Between the oil seal of a pump's drive and the water seal of its head there is a gap that one part must bridge. It keeps both seals in place, carries a wick and lets leakage out.

Distances run forward from the oil seal's front face. The crankcase bore is 72 mm and ends at 14 mm. The head's 72 mm bore starts at 102 mm, and the water seal's rear face is at 106 mm. Inside run a 55 mm plunger and, between 2 and 71 mm, a 56 mm slinger. A felt wick, 66 mm outside and 6 mm thick, belongs at 85 to 91 mm, with a 65.8 mm spacer ring ahead of it. Oil drips from above at 88 mm; the case drains below at 41 mm.

Fitters won't align it by angle. Expect water at 50 °C. 900 a year.

The part is a sleeve turned from acetal, which doesn't rust and can't score the plunger. It is 105.4 mm long in a 106 mm space. Warming by 40 °C lengthens it by about 0.46 mm. The case grips its rear, so some 0.4 mm of that goes forward. Press it in until it just meets the oil seal: that leaves the 0.6 mm of room at the water seal, so it doesn't push on the seals. The wick's seat, the oil groove and all holes are set out from that rear face. Set out with the room at the oil seal instead, they would end up 0.6 mm too far back, and the wick at 84.4 mm.

The rear 16 mm is 72.1 mm in diameter, and about 13 mm of it presses into the case. The rest is 71.8 mm and slides freely into the head's bore.

A 62 mm bore gives the slinger 3 mm all round. A narrow 57 mm lip then backs the wick, which sits with its spacer ring in a 66 mm counterbore.

Because the angle is left to chance, every opening is repeated round the sleeve. At 41 mm there are six 20 mm drain holes, 60° apart. Four would be too few: if the lowest point fell midway between two, water would stand 3.2 mm deep before it ran out, which tops the 2.5 mm lip behind the wick and reaches the slinger. Six leave 0.6 mm at most. Over the wick, a shallow outside groove collects the dripping oil and leads it to four 4 mm holes.

CAD program (FreeCAD, mm):

```python
"""Seal retainer. z runs forward from the crankshaft's axis: the oil seal's front face is at z = 274, and the sleeve starts there."""

import FreeCAD as App
import Part
from FreeCAD import Vector

BULKHEAD_X = (258, 288)
DRIP_X, DRIP_D = 315, 20  # leakage drains here
SEAL_BORE, ROD_SEAL_X, SEAL_W = 72, 264, 10
OILER_X = 362
RETAINER_X, LOW_SEAL_X, WICK_D, WICK_T, WICK_HOLE, OIL_GROOVE_D = ROD_SEAL_X + SEAL_W, 380, 66, 6, 4, 70
RETAINER_END = LOW_SEAL_X - 0.6  # room to grow when warm
WICK_X = OILER_X - WICK_T / 2
NECK_D = 57
CHAMBER_D = 62


def disc(d, z0, z1):
    return Part.makeCylinder(d / 2, z1 - z0, Vector(0, 0, z0))


def turned(*outline):
    """A solid of revolution about z through the points (radius, z)."""
    points = [Vector(r, 0, z) for r, z in outline]
    face = Part.Face(Part.makePolygon(points + points[:1]))
    return face.revolve(Vector(0, 0, 0), Vector(0, 0, 1), 360)


def ring(outside, bore, z, height):
    return disc(outside, z, z + height).cut(disc(bore, z, z + height))


def retainer_blank():
    tight, loose = SEAL_BORE / 2 + 0.05, SEAL_BORE / 2 - 0.1
    chamfer = 0.8
    return (
        turned(
            (0, RETAINER_X),
            (tight - chamfer, RETAINER_X),
            (tight, RETAINER_X + chamfer),
            (tight, BULKHEAD_X[1] + 2),
            (loose, BULKHEAD_X[1] + 5),
            (loose, RETAINER_END - chamfer),
            (loose - chamfer, RETAINER_END),
            (0, RETAINER_END),
        )
        .cut(disc(CHAMBER_D, RETAINER_X, WICK_X - 3))
        .cut(disc(NECK_D, RETAINER_X, WICK_X))
        .cut(disc(WICK_D, WICK_X, LOW_SEAL_X))
        .cut(ring(SEAL_BORE, OIL_GROOVE_D, WICK_X, WICK_T))
    )


sleeve = retainer_blank()
for x, d, count in (OILER_X, WICK_HOLE, 4), (DRIP_X, DRIP_D, 6):  # at any angle, oil reaches the wick and drips fall out
    for k in range(count // 2):  # each cut goes right through and opens two holes
        drill = Part.makeCylinder(d / 2, 2 * SEAL_BORE, Vector(-SEAL_BORE, 0, x), Vector(1, 0, 0))
        drill.rotate(Vector(0, 0, 0), Vector(0, 0, 1), k * 360 / count)
        sleeve = sleeve.cut(drill)

result = sleeve
Part.show(result)
```
